This flat piece closes a tool's wall between room and clean chamber. Heights are from the floor, x from the centreline, positive to the right as seen from the room.

- Behind: the tool's flat wall, with M8 bolts at ±212/746, ±223.5/1335 and ±205/170, needing ±5 of height. M5 jack screws pass at ±212/779, ±223.5/1358 and ±205/193.
- In front: two posts, outer edges at ±235, from 79 to 1385. Their M4 threads are at ±190, every 170 from 130 to 810, and at ±228.5, heights 905, 1135 and 1365.
- A door plug 365 x 313, corners R26, centred at 1066.5, enters from behind with 1 to 2 mm round it. Its lip seals on the rear face.
- A link 36 wide sweeps through between 273 and 693.
- A socket panel 240 x 66 sits behind, centred at 176, on M4 screws at ±112, ±22 from its middle.
- Small parts need M3 threads: beam sensors at 100 and 130, heights 871 and 1296; two sensor blocks at ±207.5, heights 1269 and 1289; a shelf filler at 0 and ±65, height 824; lamps at ±147, heights 1320.5 and 1344.5; and seven cable tie saddles along the leads.
- One more sensor block, in front at -3.5, is held by two M3 screws from behind, at 1290.5 and 1300.5.
- Leads pass through bushings in 16 mm holes at 125/800 and 82/1296.
- A gauge that lines the pod's dock up with the door needs M4 threads at ±150/897 and M3 at ±180/846.

The port weighs 63 kg and is rolled by hand on its casters, so keep this light. 200 a year.

The posts give the stiffness, so this can be a plain sheet: 4 mm aluminium 5052, 470 x 1306 mm, laser cut, then drilled, tapped and powder coated. Four millimetres still gives an M4 thread nearly six turns, so the socket panel needs no nuts.

The opening is 368 x 316 mm with R27.5 corners, which leaves 1.5 mm all round the door plug. The link's slot is 42 mm wide, 3 mm clear on each side, and runs from 263 to 714. A 208 x 54 mm window lets the sockets' tails through and stays inside their panel's screws.

Wall holes are slots of 11 x 21 mm: an 8 mm bolt gets ±6.5 mm of height and ±1.5 mm sideways. The rear face must lie flat on the wall, so the post screws are countersunk from that side; an M4 head sinks 2.5 mm and leaves 1.5 mm of sheet under it.

The part in build123d (millimetres):

```python
"""Port plate."""

from math import acos, sin, tan
from build123d import *

LOAD_Z = 900
DOOR_Z = LOAD_Z + 166.5
MOUNT_T = 3
PLATE = 10
PITCH = {2.5: 0.45, 3: 0.5, 4: 0.7, 5: 0.8, 6: 1, 8: 1.25, 10: 1.5}
CLEARANCE = {2.5: 2.9, 3: 3.4, 4: 4.5, 5: 5.5, 6: 6.6, 8: 9}
CAP_HEAD = {2.5: 4.5, 3: 5.5, 4: 7, 5: 8.5, 6: 10}
GROMMET_D = 16


def both(v, about=0):
    return about - v, about + v


def grid(us, vs):
    return [(u, v) for u in us for v in vs]


def row(middle, pitch, count):
    return [middle + pitch * (k - (count - 1) / 2) for k in range(count)]


def around(centres, pattern):
    return [(a + u, b + v) for a, b in centres for u, v in pattern]


def rect(u0, u1, v0, v1, r=0):
    return [(u0, v0, r), (u1, v0, r), (u1, v1, r), (u0, v1, r)]


def centred(width, height, r=0, about=(0, 0)):
    return rect(*both(width / 2, about[0]), *both(height / 2, about[1]), r)


def symmetric(right):
    """A whole outline from its right half."""
    return [*right, *[(-p[0], *p[1:]) for p in reversed(right)]]


def leaning(corners, angle):
    """An outline turned about its origin."""
    return [(*tuple(Vector(u, v).rotate(Axis.Z, angle))[:2], *r) for u, v, *r in corners]


HALF_W = 235
FOOT_Z = 79
TOP_Z = 1385
PORT_T = 4
OPENING_W, OPENING_H, OPENING_R = 368, 316, 27.5
POST_FOOT_X = 175
ARM_SLOT_X, ARM_SLOT_Z = 21, (263, 714)
POST_SCREWS = grid(both(190), row(470, 170, 5)) + grid(both(228.5), row(1135, 230, 3))
WALL_SLOT, WALL_SLOT_D, WALL_SLOT_PLAY = (212, 746), 11, 10
END_SLOTS = [(223.5, 1335), (205, 170)]
END_JACK_RISE = 23
END_JACKS = around(END_SLOTS, [(0, END_JACK_RISE)])
JACK = (212, 779)
UPPER_GAUGE_HOLES, LOWER_GAUGE_HOLES = grid(both(150), [897]), grid(both(180), [846])  # for the gauge that lines the dock up with the door
BEAM_X, BEAM_Z = 115, (871, 1296)
BEAM_SCREWS = grid(both(15, BEAM_X), BEAM_Z)
PORT_GROMMETS = [(125, 800), (82, 1296)]
SOCKETS_Z = 176
SOCKET_PANEL_SCREWS = grid(both(112), both(22))
WINDOW_Z = 1332.5
LAMP_SCREWS = grid(both(147), both(12))
PRESENCE_X = -13
PRESENCE_T, PRESENCE_BLOCK_T, PRESENCE_BLOCK_SCREWS = 11, 8, grid([0], both(5))
PRESENCE_BLOCK_X, PRESENCE_BLOCK_Z = PRESENCE_X + (PRESENCE_T + PRESENCE_BLOCK_T) / 2, 1295.5
PINCH_X = 200
PINCH_LENS = (-29, 1274)  # a beam runs down each side of the gap between pod and plate
PINCH_TOE_IN = 0.5
PINCH_T = 8
PINCH_H = 10
PINCH_BLOCK_T = 7
PINCH_BLOCK_SCREWS = grid([0], both(10))
PINCH_BLOCK_X, PINCH_BLOCK_Z = PINCH_X + (PINCH_T + PINCH_BLOCK_T) / 2, PINCH_LENS[1] + PINCH_H / 2
PINCH_BLOCK_TAPS = symmetric(around([(PINCH_BLOCK_X, PINCH_BLOCK_Z)], leaning(PINCH_BLOCK_SCREWS, -PINCH_TOE_IN)))
PRESENCE_BLOCK_HOLES = around([(PRESENCE_BLOCK_X, PRESENCE_BLOCK_Z)], PRESENCE_BLOCK_SCREWS)
FILLER_SCREWS = grid(row(0, 65, 3), [824])
BASE_Z = 142
SIDE_X = POST_FOOT_X - PLATE
CHAIN_X = 112
CHEEK_T = 8
DOOR_T = 14
ARM_T = 16
VACUUM_TEE = (-25, 2)
AMPLIFIER = (112, -54)
DOCK_RAIL_X = 60
DOCK_BLOCK_Y = 45
CHAIN_REACH = SIDE_X - MOUNT_T - CHAIN_X
TIES = [
    ("Port plate-1", "+y", {"sill": ((125, PORT_T, 822), "+z", 2)}),
    ("Port plate-1", "-y", {"header 1": ((-180, 0, 1312), "+z", 2), "header 2": ((-60, 0, 1310), "+x", 3), "header 3": ((55, 0, 1310), "+x", 3),
                            "header 4": ((168, 0, 1306), "+x", 2), "header feed": ((186, 0, WINDOW_Z), "+x", 4), "top beam": ((-200, 0, 1328), "+z", 2)}),
    ("Side plate-1", "+x", {"dock bow": ((PLATE / 2, -285, 733), "+y", 9)}),
    ("Side plate-2", "-x", {"sensors": ((-PLATE / 2, -237, 748), "+z", 6), "lift sensors": ((-PLATE / 2, -130, 760), "+y", 3), "header up": ((-PLATE / 2, -95, 735), "+z", 4),
                            "header back": ((-PLATE / 2, -25, 785), "+y", 4), **{f"low {n}": ((-PLATE / 2, -60, z), "+z", 2) for n, z in enumerate(row(470, -140, 4), 1)}}),
    ("Base-1", "+z", {"supply 1": ((-45, -176, BASE_Z), "+y", 6), "supply 2": ((15, -235, BASE_Z), "+x", 6), "supply 3": ((105, -235, BASE_Z), "+x", 6),
                      "motor 1": ((100, -335, BASE_Z), "+x", 8), "motor 2": ((-45, -335, BASE_Z), "+x", 8), "motor 3": ((-135, -265, BASE_Z), "+y", 8),
                      "left switch": ((-45, -275, BASE_Z), "+y", 3), "right switch": ((45, -275, BASE_Z), "+y", 3)}),
    ("Electric panel-1", "+z", {"supply 4": ((0, -245, 0), "+y", 6), "rail": ((0, -105, 0), "+x", 5), "feed": ((-30, 0, 0), "+y", 4),
                                "lane 1": ((71, 20, 0), "+y", 4), "lane 2": ((71, -135, 0), "+y", 8), "lane 3": ((71, -225, 0), "+y", 8),
                                **{f"host {n}": ((-128, v, 0), "+y", 12) for n, v in enumerate(row(-85, -135, 3), 1)}}),
    ("Chain bracket-1", "+x", {name: ((MOUNT_T, v, CHAIN_REACH), "+y", d) for name, v, d in zip(("hoses 3", "hoses 4", "chain feed"), row(110, -88, 3), (8, 8, 11))}),
    ("Air panel-1", "+z", {"air 1": ((66, -215, 0), "+y", 6), "air 2": ((-62, -62, 0), "+y", 6), "air 3": ((-50, 80, 0), "+y", 6),
                           "valves": ((30, 228, 0), "+y", 5), "switches 1": ((62, 110, 0), "+y", 3), "switches 2": ((62, -35, 0), "+y", 2)}),
    ("Shelf plate-1", "-z", {"dock 1": ((72, -309, -PLATE), "+x", 5), "dock 2": ((-72, -309, -PLATE), "+x", 5), "valves 1": ((72, -279, -PLATE), "+x", 5),
                             "valves 2": ((-72, -279, -PLATE), "+x", 5), "hoses 1": ((-40, -255, -PLATE), "+x", 8), "hoses 2": ((75, -255, -PLATE), "+x", 8)}),
    ("Shelf plate-1", "+z", {"shelf 1": ((154, -285, 0), "+y", 3), "shelf 2": ((154, -395, 0), "+y", 3), "shelf 3": ((60, -440, 0), "+x", 3), "shelf 4": ((154, -180, 0), "+y", 4),
                             "shelf 5": ((125, -54, 0), "+x", 4), "shelf 6": ((0, -52, 0), "+x", 2), "shelf 7": ((-105, -54, 0), "+x", 2), "dock hoses": ((-74, -378, 0), "+x", 7)}),
    ("Carriage-1", "-y", {"slide sensors": ((50, 0, 60), "+x", 3)}),
    ("Table cheek-2", "+x", {"cheek top": ((CHEEK_T / 2, -58, 42), "+z", 12), "cheek": ((CHEEK_T / 2, -100, 12), "+y", 5)}),
    ("Door arm-1", "+y", {"arm 3": ((0, ARM_T, 322), "+z", 12)}),
    ("Door plate-1", "+y", {"latch 1": ((-88, DOOR_T, 24), "+z", 7), "latch 2": ((-10, DOOR_T, 122), "+x", 7), "door 1": ((88, DOOR_T, 5), "+z", 3), "door 2": ((88, DOOR_T, -100), "+z", 3),
                            "door 3": ((-52, DOOR_T, -92), "+z", 2), "door 4": ((-95, DOOR_T, -151), "+x", 2), "eyes": ((164, DOOR_T, AMPLIFIER[1]), "+x", 3),
                            "latch feed": ((-60, DOOR_T, -20), "+x", 7), "lower cup": ((34, DOOR_T, VACUUM_TEE[1]), "+x", 4), "door 5": ((-100, DOOR_T, -28), "+x", 2)}),
    ("Dock saddle-1", "+z", {"saddle 1": ((62, -74, 0), "+x", 5), "saddle 2": ((-42, -72, 0), "+x", 4), "saddle 3": ((-103, 0, 0), "+y", 2),
                             "clamp hose": ((-59, -20, 0), "+y", 4), "trunk 1": ((15, 92, 0), "+x", 6), "trunk 2": ((DOCK_RAIL_X, DOCK_BLOCK_Y, 0), "+y", 6)}),
]
CUT = Mode.SUBTRACT
FROM_FOOT = (Align.CENTER, Align.CENTER, Align.MIN)
WAY = {"+x": (1, 0, 0), "-x": (-1, 0, 0), "+y": (0, 1, 0), "-y": (0, -1, 0), "+z": (0, 0, 1), "-z": (0, 0, -1)}


def on_y(y, points):
    return [(u, y, v) for u, v in points]


def seat(point, way="+z", x=None):
    """A place whose z points along way."""
    z = Vector(WAY.get(way, way))
    return Plane(point, WAY.get(x, x) or ((0, 1, 0) if abs(z.X) > 0.01 else (1, 0, 0)), z).location


def seats(points, way="+z", x=None):
    return [seat(p, way, x) for p in points]


def outline(corners):
    """A face through the corners (u, v) or (u, v, radius)."""
    points, edges, ends = [Vector(*c[:2]) for c in corners], [], []
    for k, (p, corner) in enumerate(zip(points, corners)):
        radius = corner[2] if len(corner) > 2 else 0
        if not radius:
            ends.append((p, p))
            continue
        back, on = (points[k - 1] - p).normalized(), (points[(k + 1) % len(points)] - p).normalized()
        half = acos(back.dot(on)) / 2
        ends.append((p + back * (radius / tan(half)), p + on * (radius / tan(half))))
        edges.append(Edge.make_three_point_arc(ends[-1][0], p + (back + on).normalized() * (radius / sin(half) - radius), ends[-1][1]))
    edges += [Edge.make_line(a[1], b[0]) for a, b in zip(ends, ends[1:] + ends[:1]) if (a[1] - b[0]).length > 1e-6]
    return Face(Wire(edges))


def slab(corners, axis, start, end, mode=Mode.ADD):
    """Extrudes an outline along an axis. Its corners are (y, z) for x, (x, z) for y and (x, y) for z."""
    plane = {"x": Plane.YZ.offset(start), "y": Plane.XZ.offset(-start), "z": Plane.XY.offset(start)}[axis]
    extrude(plane * outline(corners), end - start, dir=WAY["+" + axis], mode=mode)


def block(x0, x1, y0, y1, z0, z1, mode=Mode.ADD):
    with Locations((x0, y0, z0)):
        Box(x1 - x0, y1 - y0, z1 - z0, align=Align.MIN, mode=mode)


def rod(d, points, way, length, mode=Mode.ADD):
    with Locations(*[Plane(p, z_dir=WAY.get(way, way)) for p in points]):
        Cylinder(d / 2, length, align=FROM_FOOT, mode=mode)


def drill(d, points, way, depth):
    rod(d, points, way, depth, CUT)


def clear(m, points, way, depth, bore=0, sunk=False):
    """Clearance holes for M screws: plain, counterbored so deep, or countersunk."""
    drill(CLEARANCE[m], points, way, depth)
    if bore:
        drill(CAP_HEAD[m] + 1, points, way, bore)
    if sunk:
        with Locations(*seats(points, way)):
            Cone(1.12 * m, m / 2, 0.62 * m, align=FROM_FOOT, mode=CUT)


def tap(m, points, way, depth):
    """Blind M threads; the core hole goes two pitches deeper."""
    drill(m - PITCH[m], points, way, depth + 2 * PITCH[m])
    drill(m, points, way, depth)


def tap_through(m, points, way, depth):
    """M threads that run out into the open."""
    drill(m, points, way, depth)


def slots(d, play, points, way, depth, along):
    """Holes drawn out by play, for setting."""
    for place in seats(points, way, along):
        extrude(place * outline(rect(*both((d + play) / 2), *both(d / 2), d / 2)), depth, dir=WAY[way], mode=CUT)


def tap_for_ties(piece, through=0):
    """M3 for the piece's tie saddles: blind, or through so much metal."""
    for copy, look, ties in TIES:
        if copy.startswith(piece + "-"):
            (tap_through if through else tap)(3, [at for at, _, _ in ties.values()], tuple(-v for v in WAY[look]), through or 5.5)


socket_window, corner_r = (208, 54), 6
with BuildPart() as p:
    block(*both(HALF_W), 0, PORT_T, FOOT_Z, TOP_Z)
    slab(centred(OPENING_W, OPENING_H, OPENING_R, (0, DOOR_Z)), "y", 0, PORT_T, CUT)
    slab(rect(*both(ARM_SLOT_X), *ARM_SLOT_Z, corner_r), "y", 0, PORT_T, CUT)
    slab(centred(*socket_window, corner_r, (0, SOCKETS_Z)), "y", 0, PORT_T, CUT)
    clear(4, on_y(PORT_T, POST_SCREWS), "-y", PORT_T, sunk=True)
    clear(3, on_y(PORT_T, PRESENCE_BLOCK_HOLES), "-y", PORT_T, sunk=True)
    # To the tool's wall
    slots(WALL_SLOT_D, WALL_SLOT_PLAY, on_y(0, symmetric([WALL_SLOT, *END_SLOTS])), "+y", PORT_T, "+z")
    clear(5, on_y(0, symmetric([JACK, *END_JACKS])), "+y", PORT_T)
    # Sensors, their leads, the gauge, the socket panel, the shelf filler and the lamps
    drill(GROMMET_D, on_y(0, PORT_GROMMETS), "+y", PORT_T)
    tap_through(4, on_y(0, UPPER_GAUGE_HOLES + around([(0, SOCKETS_Z)], SOCKET_PANEL_SCREWS)), "+y", PORT_T)
    tap_through(3, on_y(0, LOWER_GAUGE_HOLES + BEAM_SCREWS + PINCH_BLOCK_TAPS + FILLER_SCREWS + around([(0, WINDOW_Z)], LAMP_SCREWS)), "+y", PORT_T)
    tap_for_ties("Port plate", PORT_T)

result = p.part
```
